Inside a cart's control box, 474 by 674 mm clear with 3 mm bend radii along the long sides of its floor, one removable plate carries all the units. Four hexagon pillars for the lid, 13 mm across flats, stand on its corners; their M8 studs, at 430 by 610 mm, screw down through plate and floor into rubber mounts and hold it down. The units, length by width in mm, are a bus block 420 x 90, a terminal strip 420 x 45, two contactors 70 x 60, a charge contactor 90 x 60, a converter and a PLC 110 x 90, a fuse holder 110 x 80, a safety relay 70 x 100, a receiver 60 x 80 and a release relay 110 x 60; each has a 5.5 mm hole 10 mm beyond either end. A circuit board of 130 x 80 stands on four M3 spacers at 120 x 70. Power cables enter through one short wall, everything is fitted from above, the cart jolts, and 12 are made a year.

Everything must screw in from above, so the plate has to hold threads. The box's own 3 mm floor would give an M5 screw barely 3 mm. Mild steel of 6.35 mm gives it 1.27 diameters, enough for units of a few kilograms at most.

At 460 by 660 mm the plate leaves 7 mm to the walls, clear of the floor's bend radii, and it lifts out with all its units on it once the pillars are unscrewed. Four 9 mm holes let their studs through.

The heavy cables set the order of the units, not the path of the current, which reaches the bus block through the contactors. The bus block lies nearest the cable entry, and the release relay and the three contactors come next. Converter, fuses and safety relay form the row behind them, then the terminal strip. PLC, receiver and circuit board are at the far end, away from the heavy cables.

That makes 22 threads M5 and four M3, and earthing adds one M6. The blank is laser-cut, drilled 4.2, 2.5 and 5 mm and tapped in a jig, and zinc plated, so the units' feet sit on unpainted, conducting metal. The tap holes are drilled because 2.5 mm is too small to laser reliably in 6.35 mm steel.

That metal has to be earthed: the box stands on rubber, and without a lead a fault in the 76.8 V wiring could make plate and box live against the cart's frame. So the plate has an M6 thread at X -180, Y -110 from its middle, 60 mm from the nearest unit, for a lead to the frame. The box's paint can insulate it from the plate, so the box needs a lead of its own to the frame, from a stud welded to its outside. A stud inside would stand out over the plate's edge, only 7 mm from the wall, and keep the plate from lifting out.

This asks three things of the neighbours' designers: a 10 mm hole for the plate's lead in the gland plate at the cable entry, the M6 stud on the box, and two M6 threads in the frame, one for each lead. Stud and threads need bare metal under the lugs. Until these are made and both leads are on, plate and box aren't earthed.

CAD program (CadQuery, mm):

```python
"""Mounting plate."""

import cadquery as cq

TRAY = 6.35
CLEAR = {3: 3.4, 4: 4.5, 5: 5.5, 6: 6.6, 8: 9, 10: 11, 12: 13.5, 16: 17.5, 20: 22}
BOX_L = 480
BOX_W = 680
MOUNT_AT = (215, 305)
PLATE_EDGE = 10
EAR = 10
UNITS = {  # in the control box: x, y, length, width, height
    "Bus block": (0, -215, 420, 90, 60), "Minus contactor": (-96, -10, 70, 60, 70), "Charge contactor": (22, -10, 90, 60, 70), "Plus contactor": (140, -10, 70, 60, 70),
    "Converter": (-135, 95, 110, 90, 55), "Fuse holder": (22, 95, 110, 80, 75), "Safety relay": (165, 95, 70, 100, 100), "Terminal strip": (0, 180, 420, 45, 50),
    "PLC": (-120, 260, 110, 90, 75), "Receiver": (10, 260, 60, 80, 45), "Release relay": (0, -110, 110, 60, 45)}
BOARD_AT = (130, 255)
BOARD_HOLES = (60, 35)
EARTH_AT = (-180, -110)  # M6 thread for the earthing lead to the frame


def corners(x, y):
    return [(x, y), (-x, y), (-x, -y), (x, -y)]


UNIT_SCREWS = [(x + s * (length / 2 + EAR), y) for x, y, length, _, _ in UNITS.values() for s in (-1, 1)]
SPACERS_AT = [(BOARD_AT[0] + x, BOARD_AT[1] + y) for x, y in corners(*BOARD_HOLES)]

x, y = BOX_L / 2 - PLATE_EDGE, BOX_W / 2 - PLATE_EDGE
result = cq.Workplane("XY").box(2 * x, 2 * y, TRAY).edges("|Z").fillet(5)
for points, d in ((corners(*MOUNT_AT), CLEAR[8]), (UNIT_SCREWS, 5), (SPACERS_AT, 3), ([EARTH_AT], 6)):
    result = result.faces(">Z").workplane(origin=(0, 0, 0)).pushPoints(points).hole(d)
```
